This is the housing of the right-hand gun on a toy tank's turret. It carries the barrel and tilts by hand through 30 degrees. Datum: the tilt axis, with widths from the turret's middle plane.

- Turret wall: outer face at 13.35, with a 5.8 hole on the axis.
- Cross shaft, shared with the other gun: its end is at 10.9, with a square socket 3.86 wide and 4.2 deep. A 1.4 tapping screw comes up through it at 9.1.
- Barrel: its line is at 15.5, and 1.3 below the axis when level. Its shoulder stops 15.7 ahead. Behind that come a 2.8 peg, 4.5 long, and two flat prongs, 2.2 wide. Their barbs stand out 0.4 above and below, from 8.9 to 10.7 behind the shoulder.
- Room: out to 24 and 20 behind the axis.

Children may lift the tank by the muzzle, 57 ahead: 1.5 N. 100,000 a year.

One nylon moulding does it all: PA6 turns in the turret's wall without a bush and survives being tugged.

A trunnion, 5.6 across, runs in the 5.8 hole, and the pod's side stays 0.15 off the wall. Beyond it a 3.8 square key, 4.0 long, enters the shaft, so both guns tilt together. A 1.1 hole through the key takes the screw.

The barrel's peg and prongs slide into a bore of 2.86, which narrows to a slot for the flat prongs and so keeps the barrel upright. The barbs spring out into a window, 3.8 high, cut from the turret side and hidden there. The sleeve round the peg is 4 across. Lifting at the muzzle gives 1.5 x 46.4 = 70 N·mm at its root, 15 MPa on the sleeve alone.

The housing, 19.1 long and 8.4 high, ends at 20.4. It is hollow toward the turret with 1.1 side walls, which shortens cooling. Slides form the barrel's bore and the screw's hole.

The part in CadQuery (millimetres):

```python
"""Right gun pod."""

import cadquery as cq

SMALL_PILOT = 1.1
LINE_WIDTH, LINE_DEPTH = 0.35, 0.2
GUN_Y = 15.5
BARREL_DROP = 1.3
BARREL_ROOT = -15.7
BARREL_PEG = 2.8
BARREL_PEG_LENGTH = 4.5
PRONG_WIDTH = 2.2
BARB = 0.4
BARB_X = 8.9
POD_INNER, POD_OUTER = 13.5, 20.4
POD_OUTLINE = [(-4.7, -3.2), (0, -4.1), (9, -4.1), (14.4, -2.2), (14.4, 2.2), (11, 3.8), (0.5, 4.3), (-4.7, 3)]
TRUNNION_D = 5.6
KEY = 3.8
KEY_LENGTH = 4.2
CROSS_HALF = 10.9
LUG_WIDTH = 3
LUG_Y = CROSS_HALF - 0.3 - LUG_WIDTH / 2


def at_y(y):
    """Workplane facing outward, toward -Y."""
    return cq.Workplane("XZ", origin=(0, y, 0))


def facing_in(y):
    """Workplane facing the turret, toward +Y."""
    return cq.Workplane("ZX", origin=(0, y, 0))


def pad(plane, box, depth, draft=0, r=0):
    """Rectangular pad or pocket, given as (u from, u to, v from, v to)."""
    u0, u1, v0, v1 = box
    profile = plane.center((u0 + u1) / 2, (v0 + v1) / 2).rect(u1 - u0 - 2 * r, v1 - v0 - 2 * r)
    if r:
        profile = profile.offset2D(r)
    return profile.extrude(depth, taper=draft)


def gun_pod():
    """Breech housing, receiver and barrel sleeve, open toward the turret."""
    inner, shoulder = at_y(-POD_INNER), 18.4
    barrel = cq.Workplane("YZ", origin=(BARREL_ROOT, -GUN_Y, -BARREL_DROP))
    receiver = (-10.6, -4, -BARREL_DROP - 2.7, -BARREL_DROP + 2.7)

    pod = (
        inner.polyline(POD_OUTLINE).close().extrude(shoulder - POD_INNER)
        .union(at_y(-shoulder).polyline(POD_OUTLINE).close().extrude(POD_OUTER - shoulder, taper=42))
        .union(pad(inner, receiver, GUN_Y - POD_INNER, r=0.4))
        .union(pad(at_y(-GUN_Y), receiver, 2.7, 6, r=0.4))
        .union(barrel.circle(4 / 2).extrude(5.5))
        .union(pad(inner, (14, 15.2, -1.6, 1.6), 4.4, r=0.3))
        .cut(at_y(-POD_OUTER).center(6, 0).rect(LINE_WIDTH, 3.8 + LINE_WIDTH).extrude(-LINE_DEPTH))
    )

    # Hollow, with the trunnion and its square key, the barrel's socket and a window for its barbs
    hollow = (
        inner.polyline(POD_OUTLINE).close()
        .offset2D(-1.1, "intersection")
        .extrude(shoulder - POD_INNER - 0.2, taper=1)
    )
    catch, barbs = BARREL_ROOT + BARB_X - 0.05, BARREL_PEG / 2 + BARB + 0.1
    window = (catch, POD_OUTLINE[0][0], -BARREL_DROP - barbs, -BARREL_DROP + barbs)
    pod = (
        pod.cut(hollow)
        .cut(pad(inner, (4, 11, -1.6, 1.6), POD_OUTER - POD_INNER - 1.2, 1, r=0.5))
        .cut(pad(inner, window, 3.5))
    )

    pod = (
        pod.union(inner.circle((TRUNNION_D + 0.9) / 2).extrude(shoulder - POD_INNER))
        .union(facing_in(-POD_INNER).circle(TRUNNION_D / 2).extrude(POD_INNER - CROSS_HALF - 0.4))
        .union(facing_in(-CROSS_HALF - 0.4).circle(TRUNNION_D / 2).extrude(0.4, taper=14))
        .union(facing_in(-CROSS_HALF).rect(KEY, KEY).extrude(KEY_LENGTH - 0.5))
        .union(facing_in(KEY_LENGTH - 0.5 - CROSS_HALF).rect(KEY, KEY).extrude(0.3, taper=35))
    )

    bore = pad(
        at_y(KEY_LENGTH - CROSS_HALF), (-1.1, 1.1, -0.8, 0.8), shoulder - CROSS_HALF + KEY_LENGTH, 0.8, r=0.5
    )
    pilot = cq.Workplane("XY", origin=(0, -LUG_Y, -KEY / 2)).circle(SMALL_PILOT / 2).extrude(KEY)
    socket_d, lead = BARREL_PEG + 0.06, 0.15
    prongs = (
        barrel.circle(BARREL_PEG / 2 + 0.03).extrude(BARB_X)
        .intersect(barrel.rect(PRONG_WIDTH + 0.06, 2 * BARREL_PEG).extrude(BARB_X))
    )
    pod = (
        pod.cut(bore)
        .cut(pilot)
        .cut(barrel.circle(socket_d / 2).extrude(BARREL_PEG_LENGTH + 0.2))
        .cut(barrel.circle(socket_d / 2 + lead).extrude(lead + 0.05, taper=45))
        .cut(prongs)
    )
    return pod.mirror("XZ")


result = gun_pod()
```
